This is the top of the saw unit: the unit hangs from it, and two collecting arms work beneath it. Origin midway between the jaw pivots, x to the rear, y to the far side, in mm.

- Four 32 mm posts stand on it at (-48, ±75) and (245, ±85) and bolt to the frame.
- A wall below has its outer face running from (72, -250) round 20 mm corners centred on (260, -108) and (260, 230) to (70, 250).
- 25 mm pins pass through at (-56, 0) and (210, ±103). A cylinder loads one rear pin hole with up to 11.6 kN.
- The saw motor is lowered through it: flange 133 × 92, centre (160.5, -35.4), long axis 54° from x towards y.
- Hoses need a 100 × 60 opening, long side along y, at (232, 188).

Stems lie against a bed at x = -97; stay behind it. We build 100 a year.

A flat plate can carry the posts, close the wall and hold the pins, so the deck is laser cut from 8 mm S355. At the worst rear hole the bearing pressure is 11,600 N / (25 × 8 mm) = 58 MPa, which is low for this steel. The three pin holes are reamed in line with the plate below after welding, so the pins still slide in.

The outline follows the wall round the back. At the front it ends at x = -96, 1 mm behind the face where the stems lie, with 20 mm corners so that bark does not catch.

The motor hatch is a round-ended slot of 142 × 96 mm at 54°. It clears the flange by 4.5 mm at each end and 2 mm at each side, and leaves 19 mm of plate beside the nearest pin hole. The hose slot is 103 × 63 mm, which leaves room for a rubber edge lining round the 100 × 60 opening.

The part in FreeCAD (millimetres):

```python
"""Deck."""

import math

import FreeCAD as App
import Part
from FreeCAD import Vector

Z = Vector(0, 0, 1)
BED_X = -87
BED_T = 10
BED_FACE = BED_X - BED_T  # the stem lies here
DECK_Z = 284
DECK_TOP = 292
SPROCKET, BELT_ANGLE, BELT_CENTRES = (-10, -270), 54, 290  # belt drive
POST = (-56, 0)
POST_D = 25
LOWER_ANCHOR = (210, -103)
SMALL_PIN = 25
DECK_GROMMET = (103, 63, (232, 188), 90)  # length, width, place and angle


def polar(r, angle, about=(0, 0)):
    return about[0] + r * math.cos(math.radians(angle)), about[1] + r * math.sin(math.radians(angle))


def far(point):
    return (point[0], -point[1], *point[2:])


def tangent(a, b):
    """Ends of the straight from circle a to circle b, each (x, y, r); a positive r lies on its left."""
    p, q = Vector(a[0], a[1], 0), Vector(b[0], b[1], 0)
    run = q - p
    angle = math.atan2(run.y, run.x) - math.asin((b[2] - a[2]) / run.Length)
    out = Vector(math.sin(angle), -math.cos(angle), 0)
    return p + out * a[2], q + out * b[2]


def wrap(circles):
    """The face inside a string laid anticlockwise round circles: r < 0 is a hollow, no r a sharp corner."""
    following = circles[1:] + circles[:1]
    runs = [tangent(a, b) for a, b in zip(circles, following)]
    edges = []
    for (a, b), (c, _), (x, y, r) in zip(runs, runs[1:] + runs[:1], following):
        edges.append(Part.LineSegment(a, b).toShape())
        chord = c - b
        if chord.Length > 1e-6:
            middle = Vector(x, y, 0) + Vector(chord.y, -chord.x, 0) * (r / chord.Length)
            edges.append(Part.Arc(b, middle, c).toShape())
    return Part.Face(Part.Wire(edges))


MOTOR = polar(BELT_CENTRES, BELT_ANGLE, SPROCKET)
TIER_PATH = [(72, -250, 0), (260, -108, 20), (260, 230, 20), (70, 250, 0)]


def plate(face, t, z=0):
    return face.translated(Z * z).extrude(Z * t)


def holes(d, *points):
    return [Part.makeCylinder(d / 2, 200, Vector(x, y, -100)) for x, y in points]


def slot(length, width, at, angle=0):
    """A round-ended cut through a plate."""
    ends = [(*polar(s * (length - width) / 2, angle, at), width / 2) for s in (-1, 1)]
    return plate(wrap(ends), 200, -100)


def motor_hatch():
    return slot(142, 96, MOTOR, BELT_ANGLE)


def tier_pin_holes():
    return holes(POST_D, POST) + holes(SMALL_PIN, LOWER_ANCHOR, far(LOWER_ANCHOR))


deck = plate(wrap([(BED_FACE + 21, -110, 20), (5, -232, 25), *TIER_PATH, (0, 240, 25), (BED_FACE + 21, 110, 20)]), DECK_TOP - DECK_Z)
for tool in [*tier_pin_holes(), motor_hatch(), slot(*DECK_GROMMET)]:
    deck = deck.cut(tool)

result = deck
Part.show(result)
```
